The middle of an unmanned aircraft's left wing needs a filler that keeps two 0.5 mm polycarbonate skins from buckling; at 3.8 g they carry 10 MPa. Between ribs 537 mm apart the chord falls from 227 to 203 mm; the section is about 14% thick and flat underneath behind 40%. A 22 mm spar, fitted first, runs 5.5 mm above the chord line, 48 mm behind the leading edge at the inner rib and 58 mm at the outer. The rear spar's front face is 11 mm ahead of the hinge line, at 72% chord. A servo mount, 84 mm spanwise by 51 mm, is centred 141 mm from the inner rib and 38 mm ahead of the hinge line, and rises 13.4 mm above the lower skin's outside. Its pushrod runs aft at 163 mm; another servo's leads cross above it, 59 mm ahead of the hinge line. Build 24 a year.

Solid foam would support the skins everywhere, but most of it would be dead weight. I rout a slab of rigid PMI foam on both sides and cut rows of slots through it, 7 mm wide with 3.5 mm webs between.

The slot width comes from the skin. The slots run fore and aft, so the wing's bending presses the skin across them: 0.9 × 2,350 MPa × (0.5/7)² = 10.8 MPa before it buckles, against 10 MPa carried. Slots 12 mm wide would save more foam, but over them the skin buckles at 3.7 MPa. Edges held rigid would give four times that, but 3.5 mm foam webs can't be counted on to hold them so.

The spar's channel is open below, so the core drops over the tube from above and is glued to it before the lower skin closes. The front edge stands 3 mm back from the leading edge.

A pocket 13.6 mm high, open toward the rear spar, clears the servo mount. A 7 mm slot lets the pushrod out. It too runs fore and aft and is cut right through, so where the upper skin covers it, the same limit holds: over an 8 mm slot the skin buckles at 8.3 MPa, against 10 MPa carried. At 7 mm it still clears the rod's nuts, 5.8 mm across their corners. The lead groove is 6 mm wide and reaches 17 mm up, so the leads cross over the servo pocket.

The part in CadQuery (millimetres):

```python
"""Middle core left. Its origin lies on the lower skin's outside, on the hinge line at the pushrod, 163 mm from the inner rib;
x points forward, y along the hinge line toward the wing tip, z up."""

import math
import cadquery as cq

BOND = 0.15
CAMBER, THICKNESS, UNDERSIDE, FLAT, HINGE = 0.029, 0.142, 0.243, 0.4, 0.72
SKIN, RIB = 0.5, 3
CORE_SLOT, CORE_WEB = 7, 3.5  # over wider slots the skin buckles
CORE_NOSE, CORE_GAP = 3, 0.5  # it stands back from the leading edge, and from what it ends at
LEAD_X, LEAD_GROOVE, BAY_ROOF = 59, 6, 13.6  # way of the servo leads, from the hinge line; height of a wing servo's pocket
JOINT_Y = 320
ROOT, TIP = JOINT_Y, 1900
ROOT_EDGE, TIP_EDGE, ROOT_CHORD, TIP_CHORD = 163, 192, 245, 175
RIB_BOND = 0.1  # the epoxy line on its ribs
SPAR_X, SPAR_Z = 122, 5.5
INNER_SPAR = (25, 1.4, JOINT_Y + 0.5, 720)
MIDDLE_SPAR = (22, 1.9, 640, 1260)
WING_RIBS = [size[3] + BOND + RIB / 2 for size in (INNER_SPAR, MIDDLE_SPAR)]  # each against the end of a tube
FLAP_HORN_Y = 886
SERVO = (30, 10, 35)
SERVO_AXIS = 7
SERVO_NECK = 4
SERVO_X = 46
SERVO_MID = SERVO_NECK + SERVO[2] / 2
BAY_X = SERVO_X + SERVO_AXIS - SERVO[0] / 2
BAY_HALF = 27
COVER_W = 43
REAR_SPAR_X, ROD_SLOT = 8, 7
UP = cq.Vector(0, 0, 1)
SPAN = (WING_RIBS[0] + RIB / 2, WING_RIBS[1] - RIB / 2)


def foil(u, side):
    """Height of the upper (1) or lower (-1) side over the chord line, at u of the chord."""
    if side > 0:
        half = 5 * THICKNESS * (0.2969 * math.sqrt(u) - 0.126 * u - 0.3516 * u ** 2 + 0.2843 * u ** 3 - 0.1015 * u ** 4)
        return half + CAMBER * (1 - ((u - FLAT) / (FLAT if u < FLAT else 1 - FLAT)) ** 2)
    bow = 1 / (8 * FLAT ** 1.5)
    rise = 1 / (2 * math.sqrt(FLAT)) + 2 * bow * FLAT
    line = -(math.sqrt(FLAT) + bow * FLAT ** 2 + (1 - FLAT) * rise)
    return -UNDERSIDE * (math.sqrt(u) + line * u + bow * u * u if u < FLAT else -(line + rise) * (1 - u))


def station(y):
    """Leading edge and chord at y."""
    f = (y - ROOT) / (TIP - ROOT)
    return ROOT_EDGE + f * (TIP_EDGE - ROOT_EDGE), ROOT_CHORD + f * (TIP_CHORD - ROOT_CHORD)


def panel_point(y, u, side, depth=0):
    """A point on the section at y, so deep under its outside."""
    edge, chord = station(y)
    if u == 0:
        return cq.Vector(edge - depth, y, 0)
    slope = (foil(u + 1e-5, side) - foil(u, side)) / 1e-5
    return cq.Vector(edge - u * chord, y, foil(u, side) * chord) - cq.Vector(slope, 0, 1).normalized() * (depth * side)


def foil_wire(y, depth):
    """The section at y, from the nose to the hinge line."""
    upper, lower = ([panel_point(y, rear * (k / 14) ** 2, side, depth) for k in range(15)] for side, rear in ((1, HINGE), (-1, FLAT)))
    corner = panel_point(y, HINGE, -1, depth)
    return cq.Wire.assembleEdges([
        cq.Edge.makeSpline(upper, parameters=list(range(15))),
        cq.Edge.makeLine(upper[-1], corner),
        cq.Edge.makeLine(lower[-1], corner),
        cq.Edge.makeSpline(lower, parameters=list(range(15))),
    ])


def hinge_place(y):
    """On the hinge line at y: x forward along the flat underside, y along the hinge."""
    along = (panel_point(TIP, HINGE, -1) - panel_point(ROOT, HINGE, -1)).normalized()
    at = panel_point(y, HINGE, -1)
    normal = (panel_point(y, FLAT, -1) - at).cross(along).normalized()
    return cq.Plane(at, along.cross(normal), normal)


HORN = hinge_place(FLAP_HORN_Y)


def core_plan():
    corners = []
    for y in (SPAN[0] + CORE_GAP, SPAN[1] - CORE_GAP):
        nose, rear = (HORN.toLocalCoords(panel_point(y, u, -1, depth)) for u, depth in ((0, CORE_NOSE), (HINGE, 0)))
        back = rear + (nose - rear) * ((REAR_SPAR_X + RIB + BOND) / (nose.x - rear.x))
        corners.append([(p.x, p.y) for p in (back, nose)])
    return [*corners[0], *corners[1][::-1]]


def core_pocket():
    """Room for the servo mount, open toward the rear spar."""
    return (
        cq.Workplane(origin=(BAY_X - 10, -SERVO_MID, 0))
        .box(COVER_W + 30, 2 * (BAY_HALF + 9) + 14, BAY_ROOF, centered=(True, True, False))
        .edges("|Z").fillet(5)
    )


def core_slots(pocket):
    """Both ends of each slot: one row behind the spar, and one ahead of it where the nose has room."""
    d, pitch, slots = MIDDLE_SPAR[0], CORE_SLOT + CORE_WEB, []
    count, inset = int((SPAN[1] - SPAN[0] - CORE_WEB - 2) / pitch), CORE_SLOT / 2 + CORE_WEB
    keep = pocket.val()
    for k in range(count):
        y = sum(SPAN) / 2 + (k - (count - 1) / 2) * pitch
        hinge, nose = (panel_point(y, u, -1).x for u in (HINGE, 0))
        for rear, front in ((hinge + REAR_SPAR_X + RIB + inset, SPAR_X - d / 2 - inset), (SPAR_X + d / 2 + inset, nose - CORE_NOSE - inset - 3)):
            ends = [HORN.toLocalCoords(cq.Vector(x, y, 0)) for x in range(math.ceil(rear), math.floor(front) + 1)]
            ends = [at for at in ends if keep.distance(cq.Vertex.makeVertex(at.x, at.y, 0)) > inset]
            if len(ends) > 2:
                slots.append((ends[0], ends[-1]))
    return slots


def spar_channel():
    r = MIDDLE_SPAR[0] / 2 + BOND
    start, end = (HORN.toLocalCoords(cq.Vector(SPAR_X, y, SPAR_Z)) for y in (SPAN[0] - 30, SPAN[1] + 30))
    along = end - start
    channel = (
        cq.Workplane(origin=(0, -r, -r))
        .box(2 * r, r + 50, along.Length + 2 * r, centered=(True, False, False))
        .edges("|Z and <Y").fillet(r - 0.02)
    )
    return cq.Workplane(obj=channel.val().moved(cq.Location(cq.Plane(start, along.cross(UP), along))))


def foam_core():
    loft = cq.Solid.makeLoft([foil_wire(y, SKIN + RIB_BOND) for y in (SPAN[0] - 5, SPAN[1] + 5)], True)
    pocket = core_pocket()
    groove = cq.Workplane(origin=(LEAD_X, 0, 0)).box(LEAD_GROOVE, 800, 17, centered=(True, True, False))
    rod_slot = cq.Workplane().moveTo(SERVO_X / 2, 0).slot2D(SERVO_X + 26, ROD_SLOT).extrude(40)

    slots = cq.Workplane()
    for rear, front in core_slots(pocket):
        dx, dy = front.x - rear.x, front.y - rear.y
        slots = (
            slots.moveTo((rear.x + front.x) / 2, (rear.y + front.y) / 2)
            .slot2D(math.hypot(dx, dy) + CORE_SLOT, CORE_SLOT, math.degrees(math.atan2(dy, dx)))
        )
    slots = slots.extrude(40)

    return (
        cq.Workplane(obj=HORN.toLocalCoords(loft))
        .intersect(cq.Workplane().polyline(core_plan()).close().extrude(60))
        .cut(spar_channel())
        .cut(groove)
        .cut(pocket)
        .cut(rod_slot)
        .cut(slots)
    )


result = foam_core()
```
